- Covers the sloping key panel of a laboratory balance: the user presses the keys through it, and reads the display and a bubble level past it.
- It lies in a recess of the case, 202.6 × 74.6 mm and 0.3 mm deep, with a front edge bowed to a radius of 720 mm. Its corners have radii of 11.3 mm in front and 3.3 mm at the rear.
- Datum: 0.3 mm forward of the middle of the recess's rear edge; positions are to the right, then forward.
- Switches: 59 mm forward, at -56, -37.5, 19, 37.5 and 56 mm. Three more, at -20.5, -10 and 0.5 mm, act as one key.
- Their buttons stand 0.45 mm above the recess's floor, move 0.25 mm and need 1.6 N.
- Clear panes flush with the recess's floor: 122 × 32 mm at (0, 27), and 19 mm across at (84, 54).
- Spills, and wiping with 70% ethanol.
- Yearly need: 3,000.

Ethanol and spills must not reach the switches, so one closed film covers all of them. Polyester bears ethanol and still flexes. At 0.25 mm, on 0.05 mm of adhesive, it lies flush in its recess, with no edge for a cloth to catch.

The film keeps spills out only if it is glued to the recess's floor and to the panes. A 0.3 mm film would leave no room for that: 0.05 mm of adhesive would lift its edge 0.05 mm out of the recess. The adhesive backs the whole film except under the raised keys, where it would stick to the buttons.

The buttons stand 0.45 mm above the recess's floor and would push a flat film up. So each key is formed hot as a field raised by 0.5 mm, which with the adhesive under the film leaves 0.1 mm over the button: no switch is pressed at rest, and hardly any travel is lost. The finger also feels where the key is. The fields' sides slope at 45°, so they leave the forming plate easily.

Five keys are 14 mm wide. The sixth is 32 mm and spans its three switches, so a press near either end works too.

The openings are smaller than the panes: 117 × 27 mm for the display and 12 mm across for the level. The film laps them by 2.5 and 3.5 mm, and so covers the joints around them. Window, eye and outline are routed after forming.

The model, in CadQuery:

```python
"""Key overlay.

From the middle of its rear edge, u (x) runs to the right and v (y) to the rear,
so places forward are negative. z = 0 is its underside.
"""

import cadquery as cq

FRONT_ARC_R = 720
OVERLAY_W = 101
OVERLAY_L = 74
OVERLAY_T = 0.25  # 0.05 of adhesive under it makes it flush with the case
EMBOSS = 0.5
KEYS = {"on": (-56, 14), "cal": (-37.5, 14), "tare": (-10, 32), "unit": (19, 14), "menu": (37.5, 14), "print": (56, 14)}  # u, width
KEY_V = -59
KEY_H = 12
WINDOW_V = -27
WINDOW = (117, 27)
LEVEL_UV = (84, -54)
LEVEL_WINDOW = 12


def bowed(half_w, length, corner):
    """A plate from y = 0 forward, with the housing's bowed front."""
    front = (
        cq.Workplane("XY")
        .moveTo(0, FRONT_ARC_R - length + 0.01)
        .circle(FRONT_ARC_R)
        .extrude(OVERLAY_T)
    )
    return (
        cq.Workplane("XY")
        .moveTo(0, -length)
        .rect(2 * half_w, length, centered=(True, False))
        .extrude(OVERLAY_T)
        .intersect(front)
        .edges("|Z")
        .edges("<Y")
        .fillet(corner)
    )


def key_fields():
    """The six keys are embossed."""
    fields = cq.Workplane("XY")
    for u, w in KEYS.values():
        outline = (
            cq.Sketch()
            .rect(w + 2 * EMBOSS, KEY_H + 2 * EMBOSS)
            .vertices()
            .fillet(1 + EMBOSS)
            .reset()
        )
        key = (
            cq.Workplane("XY", origin=(u, KEY_V, 0))
            .placeSketch(outline)
            .extrude(EMBOSS, taper=45)
        )
        fields = fields.add(key.val())
    return fields.combine()


window = (
    cq.Workplane("XY")
    .moveTo(0, WINDOW_V)
    .rect(*WINDOW)
    .extrude(OVERLAY_T)
    .edges("|Z")
    .fillet(1.5)
)
level_window = cq.Workplane("XY").moveTo(*LEVEL_UV).circle(LEVEL_WINDOW / 2).extrude(OVERLAY_T)

overlay = (
    bowed(OVERLAY_W, OVERLAY_L, 11)
    .edges("|Z")
    .edges(">Y")
    .fillet(3)
    .cut(window)
    .cut(level_window)
    .union(key_fields().translate((0, 0, OVERLAY_T)))
    .cut(key_fields())
)

result = overlay
```
